- Two of these sit on the ends of one shaft in a dancing toy. One swings the legs, the other lifts the slide that moves the arms.
- Datum: the shaft axis and the outer face of the gear case.
- Shaft: steel hexagon, 2.5 mm across flats, from 2.8 mm inside the case face to 2.6 mm outside it. Both hexagons are in line. A collar at the leg end and a clip at the arm end, each 2.8 mm inside the face, stop the cranks.
- The case wall is 1.5 mm thick with a 6.15 mm bore, and is the shaft's only bearing.
- Throw 4 mm. The two crank pins must stand 150° apart, the arms' one ahead as the shaft turns.
- Leg end: two arms side by side, 3.0 to 8.4 mm outside the case face, with slots 5.7 mm wide. Nothing else keeps them on until the drive is in the body.
- Arm end: a 2.6 mm plate with the same slot, held by others.
- Load: up to 80 mN m when a child holds a limb, at 77 rpm.
- 400,000 a year.

At 4 mm of throw, 80 mN m puts 20 N on the pin in mid stroke, and 40 N when the crank is 30° from the end of the stroke, where its lever is only 2 mm. Nearer the end the force climbs further, but just 0.5 mm of stroke is left, which a child's grip gives. The outer leg arm bears 4.3 mm from the disc, so the hollow pin bends at 40 × 4.3 / 16 = 11 MPa. Nylon carries that easily and slides well in the slots and in the case.

One moulding serves both ends, which saves a tool. The trick is the hexagon: one of its corners is set 75° from the pin. Turned round on the other end of the shaft, and pressed on in the right one of six places, the same piece brings its pin 150° from the first, and it can't drift from there. The hexagon is 0.06 mm tight, for a press fit.

The hub, 6 mm across and 3 mm long, is the shaft's journal. Outside the case follow a disc of 14 by 2.6 mm and a pin of 5.5 by 5.8 mm, long enough for both leg arms with 0.2 mm to spare on either side. A pilot hole in the pin takes a washer-head screw that keeps them on.

CAD program (FreeCAD, mm):

```python
"""Crank. Its hub is the journal that runs in the case. At the leg end a screw in the pin keeps both legs on.
z runs outward along the shaft from the disc's inner face, which lies 0.2 mm outside the case face."""

import math
import FreeCAD as App
import Part
from FreeCAD import Vector

PILOT = 1.85
THROW = 4
CRANK_D = 14
CRANK_T = 2.6
CRANK_HUB_D = 6
CRANK_HUB_L = 3
CRANK_PIN_D = 5.5
CRANK_PIN_L = 5.8
SHAFT_FLATS = 2.5
CRANK_LEAD = 150


def polar(length, degrees, z=0):
    return Vector(length * math.cos(math.radians(degrees)), length * math.sin(math.radians(degrees)), z)


def hexagon(flats, turn=0, z=0):
    corners = [polar(flats / math.sqrt(3), turn + 60 * k, z) for k in range(6)]
    return Part.Face(Part.makePolygon(corners + corners[:1]))


disc = Part.makeCylinder(CRANK_D / 2, CRANK_T)
hub = Part.makeCylinder(CRANK_HUB_D / 2, CRANK_HUB_L, Vector(0, 0, -CRANK_HUB_L))
pin = Part.makeCylinder(CRANK_PIN_D / 2, CRANK_PIN_L, Vector(THROW, 0, CRANK_T))
crank = disc.multiFuse([hub, pin]).removeSplitter()

# the free ends of the hub and the pin
ends = [e for e in crank.Edges
        if e.CenterOfMass.z < -CRANK_HUB_L + 0.01 or e.CenterOfMass.z > CRANK_T + CRANK_PIN_L - 0.01]
crank = crank.makeChamfer(0.3, ends)

shaft = hexagon(SHAFT_FLATS - 0.06, -CRANK_LEAD / 2, -5).extrude(Vector(0, 0, CRANK_T + 5))
pilot = Part.makeCylinder(PILOT / 2, CRANK_PIN_L + 1, Vector(THROW, 0, CRANK_T - 1))
crank = crank.cut(shaft).cut(pilot)

result = crank
Part.show(result)
```
